In our plate sampler one linear axis rides on another. Design the plate between them, 300 a year.

Datum: its top face is z = 0; x runs along the upper axis from the motor bracket's outer face, y across from the lead screw.

Below, the lower axis's slider has M3 threads at x = 26 and 59, y = 1.5 and 16.5.

On top:
- Motor bracket, x = 0 to 8, 42 mm wide, and end block, x = 116 to 124, 24 mm wide. Both have M3 threads in their feet, at x = 4 and 120, y = ±8.
- Rail, 12 mm wide, x = 9 to 115, centred on y = 26. M3 screws at x = 24.5, 49.5, 74.5 and 99.5. Its carriage, 27 mm wide, passes 3 mm above the plate.
- Sensor, M3 screws at x = 17, y = 7.5 and -11.5.

The motor, 42 mm square, overhangs at x below 0. Beside it, a 12 x 14 mm cable clip sticks to the underside at x = -17, y = 31. At a stall the slider presses 80 N on the end block, 39 mm up.

Everything on the upper axis takes its alignment from this plate, so it is milled flat from 6061, 6 mm thick, and anodised.

The body is 128 x 64 mm, 2 mm longer than the axis at each end. A tongue, 24 x 20 mm, reaches out beside the motor and carries the cable clip.

Two of the four screws into the lower slider lie under the rail's carriage, which passes only 3 mm up. All four heads are therefore sunk, on seats 2.8 mm above the underside, and end just below the top face. Rail and sensor screws get threads through the plate; bracket and end block are held from below through 3.4 mm holes.

A stall bends the plate with 80 N x 42 mm = 3.4 N m. Across the sunk heads and a rail thread about 49 mm of full section remains, so the stress is 3,400 / (49 x 6² / 6) = 12 MPa, far below yield.

CAD program (OpenSCAD, mm):

```openscad
/* Saddle. Rides on plate X and is the bed of plate Y; a tongue beside the motor carries the leads' clip. */

$fn = 96;

THREAD = 3;         // all screws are M3
CLEAR = 3.4;        // ISO 273, medium
COUNTERBORE = 6.5;

BED_T = 6;
BRACKET_T = 8;
BUFFER_H = 4;
RAIL_Y = 26;
SLIDER_L = 30;
HOME_X = BRACKET_T + BUFFER_H + SLIDER_L / 2;  // the slider's middle at the motor's end of its travel
SENSOR_AT = [HOME_X - 10, -2];
LOAD_GRIP = 2.8;    // from the seat of the head to the slider below

TRAVEL = 70;
RAIL_PITCH = 25;
RAIL_LENGTH = TRAVEL + 36;
RAIL_HOLES = floor((RAIL_LENGTH - 8) / RAIL_PITCH) + 1;
END_BLOCK_X = 2 * HOME_X + TRAVEL - BRACKET_T;

PLATE_X_SLIDER = [33, 9];  // the middle of plate X's slider, under the saddle
SADDLE_X = [-2, 2 * HOME_X + TRAVEL + 2];
SADDLE_Y = [-23, 41];
SADDLE_TONGUE = [-26, 21];
CORNER_R = 3;
ROOT_R = 6.5;

eps = 0.1;

module outline() {
    offset(r = CORNER_R) offset(delta = -CORNER_R)
        offset(r = -ROOT_R) offset(delta = ROOT_R)
            polygon([
                [SADDLE_X[0], SADDLE_Y[0]],
                [SADDLE_X[1], SADDLE_Y[0]],
                [SADDLE_X[1], SADDLE_Y[1]],
                [SADDLE_TONGUE[0], SADDLE_Y[1]],
                [SADDLE_TONGUE[0], SADDLE_TONGUE[1]],
                [SADDLE_X[0], SADDLE_TONGUE[1]]
            ]);
}

module through_hole(d) {
    translate([0, 0, -BED_T - eps])
        cylinder(d = d, h = BED_T + 2 * eps);
}

// Clearance holes with counterbores for the screws into plate X's slider
module load_holes() {
    for (x = [-7, RAIL_Y], y = [-7.5, 7.5])
        translate([PLATE_X_SLIDER[0] + x, PLATE_X_SLIDER[1] + y, 0]) {
            through_hole(CLEAR);
            translate([0, 0, -BED_T + LOAD_GRIP])
                cylinder(d = COUNTERBORE, h = BED_T - LOAD_GRIP + eps);
        }
}

// What one level axis needs in the plate that it stands on
module bed_holes() {
    // motor bracket and end block
    for (x = [0, END_BLOCK_X], y = [-8, 8])
        translate([x + BRACKET_T / 2, y, 0])
            through_hole(CLEAR);

    // rail
    for (k = [0 : RAIL_HOLES - 1])
        translate([HOME_X + TRAVEL / 2 + (k - (RAIL_HOLES - 1) / 2) * RAIL_PITCH, RAIL_Y, 0])
            through_hole(THREAD);

    // sensor
    for (y = [-9.5, 9.5])
        translate([SENSOR_AT[0], SENSOR_AT[1] + y, 0])
            through_hole(THREAD);
}

module saddle() {
    difference() {
        translate([0, 0, -BED_T])
            linear_extrude(height = BED_T)
                outline();
        load_holes();
        bed_holes();
    }
}

saddle();
```
